The front bar of a robot's load deck also has to carry the sensor mast. Three are needed a year.

Datum: the bar's middle, y = 0 across the robot, with z = 0 on the rails under it.

- Two rails, each 60 mm wide, support the bar at y = ±270.
- The other deck bars stand 30 mm high on the same rails, and the load must lie flat on all of them.
- The mast is a 30 × 30 mm post, standing upright on top at y = 0. It has an M8 thread up its centre, at least 16 mm deep. Two brackets brace its foot, with M6 screws at y = ±30.

The deck is 600 mm wide and takes 400 kg. Large crates stand behind the mast, but smaller loads may stand beside it: allow a quarter, 981 N, spread over this bar's length. Indoors, dry.

The height is settled at 30 mm by the other bars, so the question is whether a 30 × 30 slotted profile is strong enough with the mast's fixing in its middle.

The load of 981 N over 600 mm, on supports 540 mm apart, gives 59 N m at mid-span. That is where the mast's screw goes through. A vertical 9 mm hole cuts mainly the core near the neutral axis and only 0.4 mm from each slot lip, so the section modulus stays near 2.3 cm³. The stress is about 25 MPa, low for 6063-T6.

An M8 from below then pulls the mast straight down onto the bar, and the top slot takes the two brace brackets without further drilling.

The bar is 600 mm long, the full width of the deck. It is sawn square and drilled once.

CAD program (FreeCAD, mm):

```python
"""Mast bar. Here its length, the brief's y, runs along z, and the vertical is y; the origin is in the middle of the section, 15 above the rails."""

import FreeCAD as App
import Part
from FreeCAD import Vector

GRID = 30
HALF = GRID / 2
SLOT_MOUTH, SLOT_WIDE, SLOT_LIP, SLOT_SIDE, SLOT_DEEP, SLOT_FLOOR = 8.2, 16.5, 2.1, 5, 9.2, 8
CORE_HOLE, PROFILE_R = 6.8, 2
CLEAR = {3: 3.4, 4: 4.5, 5: 5.5, 6: 6.6, 8: 9}  # clearance holes
DECK_L = 600


def slot_points():
    """One slot, across the face and into it."""
    half = [(SLOT_MOUTH / 2, 0), (SLOT_MOUTH / 2, SLOT_LIP), (SLOT_WIDE / 2, SLOT_LIP), (SLOT_WIDE / 2, SLOT_SIDE), (SLOT_FLOOR / 2, SLOT_DEEP)]
    return half + [(-u, deep) for u, deep in reversed(half)]


def profile_bar(length):
    bar = Part.makeBox(GRID, GRID, length, Vector(-HALF, -HALF, -length / 2))
    corners = [e for e in bar.Edges if abs(e.BoundBox.ZLength - length) < 0.01]
    bar = bar.makeFillet(PROFILE_R, corners)

    points = [Vector(u, deep - HALF, -length / 2) for u, deep in slot_points()]
    slot = Part.Face(Part.makePolygon(points + points[:1])).extrude(Vector(0, 0, length))
    slots = [slot.rotated(Vector(0, 0, 0), Vector(0, 0, 1), angle) for angle in (0, 90, 180, 270)]
    core = Part.makeCylinder(CORE_HOLE / 2, length, Vector(0, 0, -length / 2))
    return bar.cut(slots + [core])


bar = profile_bar(DECK_L)
screw_hole = Part.makeCylinder(CLEAR[8] / 2, GRID, Vector(0, -HALF, 0), Vector(0, 1, 0))  # for the mast's core screw
# a quarter turn puts the cylinder's seam in the open slot mouths, clear of the lips
screw_hole = screw_hole.rotated(Vector(0, 0, 0), Vector(0, 1, 0), 90)

result = bar.cut(screw_hole)
Part.show(result)
```
